Housing for a robot's elbow. It carries the elbow drive on x and the forearm's roll drive parallel to y at z = 147.

- Elbow reducer: seat x = 66, facing +x; pilot 108 × 16; sixteen M5 on 121; flange 133.
- Its motor, 80 square: seat x = 35, facing −x; pilot 70; four M5 on 90; ends at x = −94, under a screwed cover. Grease lies between motor and reducer.
- Roll reducer: seat y = 56, facing −y; body 72; eight M5 on 82; flange 93.
- Roll motor's cover: seat y = 20, facing −y; 106 × 120, its middle at z = 139; four M6 at 80 × 94.
- Roll shaft: bearing 100 × 10, then seal 110 × 12, ending at y = 200.
- Lead opening: 96 × 90, on the +x side at y = 126, z = 149.
- The lower arm starts at x = 105.

Emergency stop: 1,220 N m about x. Spray booth outside, purge air inside. 300 a year.

Two crossing drives and a lead room make a hollow shape that only a cored casting gives at this volume. I use sand-cast A356, aged to T6 and milled from four sides; the grease inlet is drilled from a fifth, 70° below +y. The mould parts on x = 0, with 1 to 1.5° of draft. Square to y, the front of the pad for the roll motor's cover would have none, and would drag on the sand as the pattern is drawn. So it falls back from y = 43 at x = 0, by 1.4 mm at x = ±53, which is 1.5°.

A barrel 154 mm across holds the elbow drive. Its inner wall is 14 mm thick between motor and reducer, and the motor's screw holes end 3 mm short of the far side, so grease can't follow them. Reducer seat and motor pilot are both bored from +x, which keeps them in line. The left end opens to 124 mm; the motor measures 105 across its corners and passes.

The barrel ends at x = 102, 3 mm from the arm. Sixteen M5 hold 16 × 10.6 kN × 0.15 × 60.5 mm = 1,540 N m by friction, above the 1,220 asked.

A 126 mm nose carries the roll bearing and seal, and a neck joins it to the barrel.

The part in CadQuery (millimetres):

```python
"""Elbow housing. J3 is the elbow's axis, J4 the forearm's roll axis."""

import math
import cadquery as cq

J4_Z = 147
STOCK = 3
DRAFT = 1.5
BLEND = 8
LEAD = 0.5
PRESS = 0.02
PITCH = {3: 0.5, 4: 0.7, 5: 0.8, 6: 1, 8: 1.25, 10: 1.5, 12: 1.75, 16: 2}
RAMP, RAMP_ANGLE = 2, 30  # lead-in of a bore that an O-ring enters: length, degrees


class Servo:
    """An AC servo motor of 3000 rpm with brake, absolute encoder and shaft seal."""

    def __init__(self, pilot, pcd, screw):
        self.pilot, self.pcd, self.screw = pilot, pcd, screw


class Reducer:
    """A reducer with its own output bearing."""

    def __init__(self, od, flange, pcd, n, screw, pilot, pilot_l, body):
        self.od, self.flange, self.pcd, self.n, self.screw = od, flange, pcd, n, screw
        self.pilot, self.pilot_l, self.body = pilot, pilot_l, body


M80 = Servo(pilot=70, pcd=90, screw=5)
R3 = Reducer(od=133, flange=18, pcd=121, n=16, screw=5, pilot=108, pilot_l=16, body=108)
R4 = Reducer(od=93, flange=22, pcd=82, n=8, screw=5, pilot=56, pilot_l=5, body=72)
FLANGE_DEPTH = 1.15
FLANGE_GROOVE = 2.2
J4_BEARING = (80, 100, 10)
J4_SEAL = (90, 110, 12)
ELBOW_R, ELBOW_X, ELBOW_WALL, ELBOW_OPEN, ELBOW_PCD = 77, (-86, 102), 9, 124, 137
J3_MOTOR_X, J3_SEAT_X = 35, 66
J3_INLET = (42, ELBOW_R, -70)  # grease inlet: x, radius and angle from +y
ELBOW_NECK_W, ELBOW_NECK_R = 92, 12
ELBOW_NECK = ((-25, 40), (24, 84), (24, 150), (165, 150), (165, 98), (55, -20))  # its side: y, z
NOSE_D, NOSE_Y, NOSE_ROOM = 126, (20, 200), 94
J4_ADAPTER_T, J4_WALL = 14, 14
MOTOR_COVER_W = 106
MOTOR_COVER_Z = (-68, 52)
MOTOR_COVER_R = 12
MOTOR_COVER_SCREWS = (80, 94)
PAD_L = 24
PAD_FOOT = 48  # the cover's pad runs down into the barrel: z from J3
LEAD_HOLE = (14, 89)
ELBOW_VENT_X = -63
PORT_X, PORT_AT, PORT, PORT_R, PORT_RIM = 68, (126, 149), (96, 90), 8, 11  # an opening in the nose's right side, under the plate that takes the conduit: y, z
GLAND_PLATE_SCREWS = 72
PLUG_D = 10
PLUG_PITCH = 1
VENT_OFF = 1
MARK_D, MARK_DEPTH = 3, 1.5
J3_MARKS = ((75.5, 97), (73.5, 110))
MARK_IN = 5  # the roll axis's zero mark, from the nose's front face
WAYS = {"+X": (1, 0, 0), "-X": (-1, 0, 0), "+Y": (0, 1, 0), "-Y": (0, -1, 0)}
CENTRE = [(0, 0)]


def face(way, x=0, y=0, z=0):
    """The plane through a point that looks along an axis."""
    return cq.Plane((x, y, z), WAYS["+Y" if way[1] == "X" else "+X"], WAYS[way])


def polar(r, angle):
    return r * math.cos(math.radians(angle)), r * math.sin(math.radians(angle))


def ring(pcd, n):
    """A bolt circle that straddles the X axis."""
    return [polar(pcd / 2, 180 / n + k * 360 / n) for k in range(n)]


def grid(dx, dy, nx=2, ny=2, about=(0, 0)):
    return [(about[0] + (i - (nx - 1) / 2) * dx, about[1] + (j - (ny - 1) / 2) * dy) for i in range(nx) for j in range(ny)]


class Cut:
    """A machined feature. The plane looks out of the metal.
    face: all above the plane between two corners goes; seat: a bore that fits, with a lead-in; ramp: a longer lead-in for an O-ring; pocket: a round recess;
    drill, tap: holes; point: a blind hole that ends in the drill's point."""

    def __init__(self, kind, plane, at, d, depth, pitch=0):
        self.kind, self.plane, self.at = kind, plane, at
        self.d, self.depth, self.pitch = d, depth, pitch


def tap_drill(cut):
    """Diameter and depth of the drilled hole."""
    pitch = cut.pitch or PITCH[cut.d]
    return round(cut.d - pitch + 0.01, 1), cut.depth + 2.5 * pitch


def machine(part, cuts):
    """Takes the features off a part."""
    for cut in cuts:
        if cut.kind == "face":
            (x0, y0), (x1, y1) = cut.at
            part = part.cut(cq.Workplane(cut.plane).center(x0, y0).box(x1 - x0, y1 - y0, cut.depth, centered=False))
            continue
        r = cut.d / 2
        if cut.kind == "tap":
            d, depth = tap_drill(cut)
            side = [(r, 0), (r, -cut.depth), (d / 2, -cut.depth), (d / 2, -depth), (0, -depth)]
        elif cut.kind == "seat":
            side = [(r + LEAD, 0), (r, -LEAD), (r, -cut.depth), (0, -cut.depth)]
        elif cut.kind == "ramp":
            side = [(r + cut.depth * math.tan(math.radians(RAMP_ANGLE)), 0), (r, -cut.depth), (0, -cut.depth)]
        elif cut.kind == "point":
            side = [(r, 0), (r, -cut.depth), (0, -cut.depth - r / math.tan(math.radians(59)))]
        else:
            side = [(r, 0), (r, -cut.depth), (0, -cut.depth)]
        tool = spun([(0, 0), *side])
        part = part.cut(cq.Workplane(cut.plane).pushPoints(cut.at).eachpoint(lambda loc: tool.moved(loc), True))
    return part


def spun(points):
    """The solid of revolution about Z of an outline (r, z)."""
    return cq.Workplane("XZ").polyline(points).close().revolve(360, (0, 0, 0), (0, 1, 0)).val()


def outline(points, radius):
    wire = cq.Wire.makePolygon([cq.Vector(*p) for p in points], close=True)
    return wire.fillet2D(radius, wire.Vertices())


def inset(points, by):
    """A polygon drawn in by a wall."""
    turn = 1 if sum(a[0] * b[1] - a[1] * b[0] for a, b in zip(points, points[1:] + points[:1])) > 0 else -1
    out = []
    for k, p in enumerate(points):
        a = (cq.Vector(*p) - cq.Vector(*points[k - 1])).normalized()
        b = (cq.Vector(*points[(k + 1) % len(points)]) - cq.Vector(*p)).normalized()
        out.append((p[0] - turn * by * (a.y + b.y) / (1 + a.dot(b)), p[1] + turn * by * (a.x + b.x) / (1 + a.dot(b))))
    return out


def drafted(wire, plane, up, down=0, radius=0, taper=DRAFT):
    """An outline drawn up and down from its parting plane with draft, the far edges rounded."""
    halves = []
    for height in (up, -down):
        if height:
            far = wire.offset2D(-abs(height) * math.tan(math.radians(taper)), "intersection")[0]
            half = cq.Workplane(obj=cq.Solid.makeLoft([wire, far.moved(cq.Location((0, 0, height)))], True))
            if radius:
                half = half.faces(">Z" if height > 0 else "<Z").edges().fillet(radius)
            halves.append(half)
    part = halves[0].union(halves[1]) if down else halves[0]
    return cq.Workplane(obj=part.val().moved(cq.Location(plane)))


def slab(width, height, radius, at):
    (x, y), w, h = at, width / 2, height / 2
    return outline([(x - w, y - h), (x + w, y - h), (x + w, y + h), (x - w, y + h)], radius)


def rod(plane, d, length):
    """A cylinder that stands on a plane."""
    return cq.Workplane(plane).circle(d / 2).extrude(length)


def motor_holes(m):
    return ring(m.pcd, 4)


def case_holes(r):
    return ring(r.pcd, r.n)


def case_seat(plane, r):
    return [Cut("seat", plane, CENTRE, r.pilot, r.pilot_l + 1), Cut("ramp", plane, CENTRE, r.pilot, RAMP)]


def flange_recess(plane, m):
    return Cut("pocket", plane, CENTRE, m.pilot + 2 * FLANGE_GROOVE, FLANGE_DEPTH)


def grease_inlet(inlet, m):
    """A plugged way from outside into the bore between motor and reducer."""
    x, r, angle = inlet
    plane = cq.Plane((x, *polar(r, angle)), WAYS["+X"], (0, *polar(1, angle)))
    return [Cut("tap", plane, CENTRE, PLUG_D, 12, pitch=PLUG_PITCH), Cut("drill", plane, CENTRE, 8, r - m.pilot / 2 + 1)]


def vent(plane, wall):
    """The thread of a breather, through a wall."""
    return Cut("tap", plane, CENTRE, PLUG_D, wall + 2 * VENT_OFF, pitch=PLUG_PITCH)


def mark(way, x=0, y=0, z=0):
    return Cut("point", face(way, x, y, z), CENTRE, MARK_D, MARK_DEPTH)


def on_nose(way, y):
    return face(way, y=y, z=J4_Z)


J3_RIM = R3.od + 5
J4_SEAT_Y = NOSE_Y[0] + J4_ADAPTER_T + R4.flange
J4_BEARING_Y = NOSE_Y[1] - J4_SEAL[2] - J4_BEARING[2]
MOTOR_COVER_MID = sum(MOTOR_COVER_Z) / 2
MOTOR_COVER_AT = grid(*MOTOR_COVER_SCREWS, about=(0, MOTOR_COVER_MID))
PORT_FACE, PORT_W, PORT_H = face("+X", PORT_X, *PORT_AT), PORT[0] + 2 * PORT_RIM, PORT[1] + 2 * PORT_RIM
PORT_SCREWS = grid(GLAND_PLATE_SCREWS, PORT[1] + PORT_RIM) + grid(PORT[0] + PORT_RIM, 0, 2, 1)
J4_DRIVE_SEAT = Cut("seat", on_nose("-Y", J4_SEAT_Y), CENTRE, R4.body, J4_WALL + 1)
J4_DRIVE_THREADS = Cut("tap", on_nose("-Y", J4_SEAT_Y), case_holes(R4), R4.screw, J4_WALL + 1)
ELBOW_CUTS = [
    Cut("pocket", face("+X", ELBOW_X[1] + STOCK), CENTRE, 2 * ELBOW_R + 4, STOCK),
    Cut("pocket", face("+X", ELBOW_X[1]), CENTRE, J3_RIM, ELBOW_X[1] - J3_SEAT_X),
    *case_seat(face("+X", J3_SEAT_X), R3),
    Cut("seat", face("+X", J3_SEAT_X - R3.pilot_l - 1), CENTRE, M80.pilot, J3_SEAT_X - R3.pilot_l - J3_MOTOR_X + STOCK),
    Cut("tap", face("+X", J3_SEAT_X), case_holes(R3), R3.screw, 14),
    Cut("face", PORT_FACE, [(-PORT_W / 2 - 2, -PORT_H / 2 - 2), (PORT_W / 2 + 2, PORT_H / 2 + 2)], 0, STOCK + 1),
    Cut("tap", PORT_FACE, PORT_SCREWS, 4, 9),
    Cut("pocket", face("-X", ELBOW_X[0] - STOCK), CENTRE, 2 * ELBOW_R + 4, STOCK),
    Cut("pocket", face("-X", J3_MOTOR_X - STOCK), CENTRE, 112, STOCK),
    flange_recess(face("-X", J3_MOTOR_X), M80),
    Cut("tap", face("-X", J3_MOTOR_X), motor_holes(M80), M80.screw, 9),  # blind, for the grease behind them
    Cut("tap", face("-X", ELBOW_X[0]), ring(ELBOW_PCD, 6), 4, 11),
    Cut("face", on_nose("-Y", NOSE_Y[0]), [(-66, MOTOR_COVER_Z[0] - 1), (66, 66)], 0, 6),
    Cut("pocket", on_nose("-Y", NOSE_Y[0]), CENTRE, R4.od + 1, J4_SEAT_Y - NOSE_Y[0]),
    J4_DRIVE_SEAT,
    J4_DRIVE_THREADS,
    Cut("tap", on_nose("-Y", NOSE_Y[0]), MOTOR_COVER_AT, 6, 13),
    Cut("drill", face("-Y", y=NOSE_Y[0], z=LEAD_HOLE[1]), CENTRE, LEAD_HOLE[0], 54),
    Cut("pocket", on_nose("+Y", NOSE_Y[1] + 6), CENTRE, NOSE_D + 16, 6),
    Cut("seat", on_nose("+Y", NOSE_Y[1]), CENTRE, J4_SEAL[1], J4_SEAL[2]),
    Cut("seat", on_nose("+Y", NOSE_Y[1] - J4_SEAL[2]), CENTRE, J4_BEARING[1] - PRESS, J4_BEARING[2]),
]
J3_GREASE = grease_inlet(J3_INLET, M80)
ELBOW_VENT = vent(face("+Y", ELBOW_VENT_X, ELBOW_R), ELBOW_WALL + 3)
ELBOW_HOLES = [*J3_GREASE, ELBOW_VENT, mark("+Y", J3_MARKS[0][1], J3_MARKS[0][0]), mark("+X", NOSE_D / 2, NOSE_Y[1] - MARK_IN, J4_Z)]


def neck_root(edge):
    """Whether an edge lies where the neck meets the barrel."""
    middle = edge.positionAt(0.5)
    return math.hypot(middle.y, middle.z) < ELBOW_R and middle.z > 1 and 1 < abs(middle.x) < ELBOW_NECK_W / 2 + 0.1


def elbow_body():
    side, fall = face("+X"), math.tan(math.radians(DRAFT))
    rear, front, r = NOSE_Y[0] - 5, NOSE_Y[1] + 5, NOSE_D / 2
    circle = cq.Wire.makeCircle(ELBOW_R, cq.Vector(0, 0, 0), cq.Vector(0, 0, 1))
    barrel = drafted(circle, side, ELBOW_X[1] + STOCK, STOCK - ELBOW_X[0], taper=1)
    neck = drafted(outline(ELBOW_NECK, ELBOW_NECK_R + 3), side, ELBOW_NECK_W / 2, ELBOW_NECK_W / 2, ELBOW_NECK_R)
    body = barrel.union(neck).edges().filter(neck_root).fillet(BLEND)

    # pad for the motor cover
    low, high, half = PAD_FOOT - J4_Z, MOTOR_COVER_Z[1] + 1, MOTOR_COVER_W / 2
    foot = outline([(-half, low), (half, low), (half, high), (0, high + half * fall), (-half, high)], MOTOR_COVER_R)
    pad = rear + PAD_L + 4
    nose = cq.Workplane(obj=cq.Solid.extrudeLinear(foot, [], cq.Vector(0, 0, PAD_L + 4)).moved(cq.Location(on_nose("-Y", pad))))
    # the pad's front falls back to both sides, for draft
    nose = nose.intersect(
        cq.Workplane("XY")
        .polyline([(-2 * r, 0), (2 * r, 0), (2 * r, pad - 2 * r * fall), (0, pad), (-2 * r, pad - 2 * r * fall)])
        .close()
        .extrude(2 * J4_Z)
    )
    nose = nose.union(
        spun([(0, rear), (r - 13, rear), (r - 12, rear + PAD_L), (r - 2, rear + PAD_L + 26), (r - 2, front - 60), (r, front - 40), (r, front), (0, front)])
        .moved(cq.Location(on_nose("+Y", 0)))
    )
    # its end faces have draft in their stock
    nose = nose.intersect(
        cq.Workplane("XY")
        .polyline([(0, rear), (2 * r, rear + 2 * r * fall), (2 * r, front - 2 * r * fall), (0, front), (-2 * r, front - 2 * r * fall), (-2 * r, rear + 2 * r * fall)])
        .close()
        .extrude(2 * J4_Z)
    )
    port = drafted(slab(PORT_W + 4, PORT_H + 4, PORT_R + PORT_RIM + 2, PORT_AT), side, PORT_X + STOCK)
    return body.union(nose).union(port)


def elbow_room():
    w, wall_y = ELBOW_WALL, J4_SEAT_Y + J4_WALL
    deep = ELBOW_NECK_W / 2 - w + 1
    room = drafted(outline(inset(ELBOW_NECK, w), ELBOW_NECK_R - 3), face("+X"), deep, deep, 5)
    room = room.cut(rod(face("+X", J3_MOTOR_X - STOCK), 2 * ELBOW_R - 2, ELBOW_X[1]))  # the wall that carries the J3 drive
    room = room.cut(rod(on_nose("-Y", wall_y), NOSE_ROOM + 10, wall_y))  # the ring that carries the J4 drive
    for x, z in MOTOR_COVER_AT[::2]:
        room = room.cut(rod(face("-Y", x, NOSE_Y[0] + 20, J4_Z + z), 18, 20))

    left, seat, floor, wall = ELBOW_X[0], J3_SEAT_X + STOCK, J3_SEAT_X - R3.pilot_l - 1 + STOCK, J3_MOTOR_X - STOCK
    motor_side = spun([(0, left - STOCK), (ELBOW_OPEN / 2, left - STOCK), (ELBOW_OPEN / 2, left + 14), (ELBOW_R - w - 2, left + 22),
                       (ELBOW_R - w - 3, wall - 4), (ELBOW_R - w - 7, wall), (0, wall)])  # the barrel's wall thickens toward its riser
    drive_side = spun([(0, floor), (R3.pilot / 2 - STOCK, floor), (R3.pilot / 2 - STOCK, seat), (J3_RIM / 2 - STOCK, seat),
                       (J3_RIM / 2 - STOCK, ELBOW_X[1] + STOCK), (0, ELBOW_X[1] + STOCK)])
    along = cq.Location(face("+X"))
    room = room.union(motor_side.moved(along)).union(drive_side.moved(along))

    rim, hole, bore = R4.od / 2 - STOCK, R4.body / 2 - STOCK, NOSE_D / 2 - w - 2
    nose = spun([(0, NOSE_Y[0] - 5), (rim, NOSE_Y[0] - 5), (rim, J4_SEAT_Y - STOCK), (hole, J4_SEAT_Y - STOCK), (hole, wall_y), (bore - 5, wall_y),
                 (bore - 1, wall_y + 6), (bore - 1, J4_BEARING_Y - 14), (NOSE_ROOM / 2, J4_BEARING_Y - 8), (NOSE_ROOM / 2, NOSE_Y[1] + 5), (0, NOSE_Y[1] + 5)])
    port = cq.Workplane(face("+X", PORT_X + STOCK, *PORT_AT)).rect(*PORT).extrude(7 - PORT_X).edges("|X").fillet(PORT_R)
    return room.union(nose.moved(cq.Location(on_nose("+Y", 0)))).union(port)


outer = elbow_body()
room = elbow_room()
cuts = ELBOW_CUTS + ELBOW_HOLES

result = machine(outer.cut(room), cuts)
```
